All lines to a robot plug into one panel inside the rear of its connector box. Please design that panel.

Datum: middle of the box's opening, seen from outside, x right, y up. The opening is 434 × 496. A welded frame, 20 wide, runs round it with M6 threads at x ±206, y ±79 and ±237; a rubber gasket lies on it.

Four rectangular connectors sit at x −116, −58, 0 and 58, y −125. Each body needs 34 × 110 to pass, has a 45 × 140 flange, and is held by four M4 screws on 32 × 130, driven from outside. Two round fittings with M20 shanks sit at x 116, y −100 and −150. An M6 earth screw goes at x −170, y −20.

Plugs are pushed home by hand, with perhaps 400 N. Dust must stay out. 12 panels a year.

It is a flat closing plate with many openings, so I laser-cut it from 4 mm S235. At 430 × 492 it drops into the box with 2 mm to spare all round and still covers 18 of the frame's 20 mm.

The thickness comes from the connectors' screws. Their M4 threads are cut in the panel itself, and 4 mm gives nearly six turns. Nuts behind would be hard to reach among the cables.

Each connector gets a 36 × 112 opening, 1 mm clear of its body on every side. At 58 mm pitch, 22 mm of steel stands between openings, and the threads lie above and below them. The round fittings have 20.5 holes.

Twelve 6.6 holes follow the frame. Eight meet the threads that it has. Down the sides these stand 158 mm apart, but along the top and bottom 412 mm lie between them, and there the panel could bow off the gasket and let dust in. So four more holes stand at x ±69, y ±237, and no gap along top or bottom is over 138 mm. I ask the frame's designer for four more M6 threads there, and the gasket's designer for four more holes like the other eight. The earth hole is 6.6 too. Long edges are brushed before painting. On the inner face a spot 40 mm across round the earth hole is masked from the paint, so that the earth wire's lug, which reaches 16 mm from the hole's middle before its barrel, lies on bare steel; on paint, the panel's earth could fail. Once the lug is tight, the bare steel round it is greased against rust.

The model, in CadQuery:

```python
"""Connector panel."""

import cadquery as cq

CLEARANCE = {6: 6.6}  # ISO 273, medium

DUCT_MOUTH_Z = 135
SHEET = 3
BOX_WIDE = 440
BOX_BOTTOM = 9
BOX_TOP = 511
BOX_INSIDE = BOX_WIDE - 2 * SHEET
PANEL_THICK = 4
FRAME_HIGH, FRAME_Z = BOX_TOP - BOX_BOTTOM - 2 * SHEET, (BOX_TOP + BOX_BOTTOM) / 2
PANEL_SCREWS, PANEL_EARTH = [(x, y) for x in (-206, 206) for y in (-237, -79, 79, 237)] + [(x, y) for x in (-69, 69) for y in (-237, 237)], (-170, -20)  # the last four screws hold top and bottom on the gasket
SOCKET_AT, SOCKET_CUT, SOCKET_SCREWS = [(x, DUCT_MOUTH_Z - FRAME_Z) for x in (-116, -58, 0, 58)], (36, 112), (32, 130)  # size 24B bulkhead housings
BULKHEAD_AT, BULKHEAD_HOLE = [(116, DUCT_MOUTH_Z - FRAME_Z + rise) for rise in (25, -25)], 20.5  # for the tool's air and its cable

socket_cut = cq.Sketch().rect(*SOCKET_CUT).vertices().fillet(3)

panel = (
    cq.Workplane("XY")
    .box(BOX_INSIDE - 4, FRAME_HIGH - 4, PANEL_THICK, centered=(True, True, False))
    .edges("|Z")
    .fillet(6)
)
panel = panel.pushPoints(SOCKET_AT).placeSketch(socket_cut).cutThruAll()
panel = panel.pushPoints(BULKHEAD_AT).circle(BULKHEAD_HOLE / 2).cutThruAll()

# screws
panel = panel.pushPoints(PANEL_SCREWS).circle(CLEARANCE[6] / 2).cutThruAll()

# earth
panel = panel.pushPoints([PANEL_EARTH]).circle(CLEARANCE[6] / 2).cutThruAll()  # the inner face is masked 40 across round it, so that the lug lies on bare steel

# sockets: M4, threads are plain, at the major diameter
socket_screws = [(x + i * SOCKET_SCREWS[0] / 2, y + j * SOCKET_SCREWS[1] / 2) for x, y in SOCKET_AT for i in (-1, 1) for j in (-1, 1)]
panel = panel.pushPoints(socket_screws).circle(4 / 2).cutThruAll()

result = panel
```
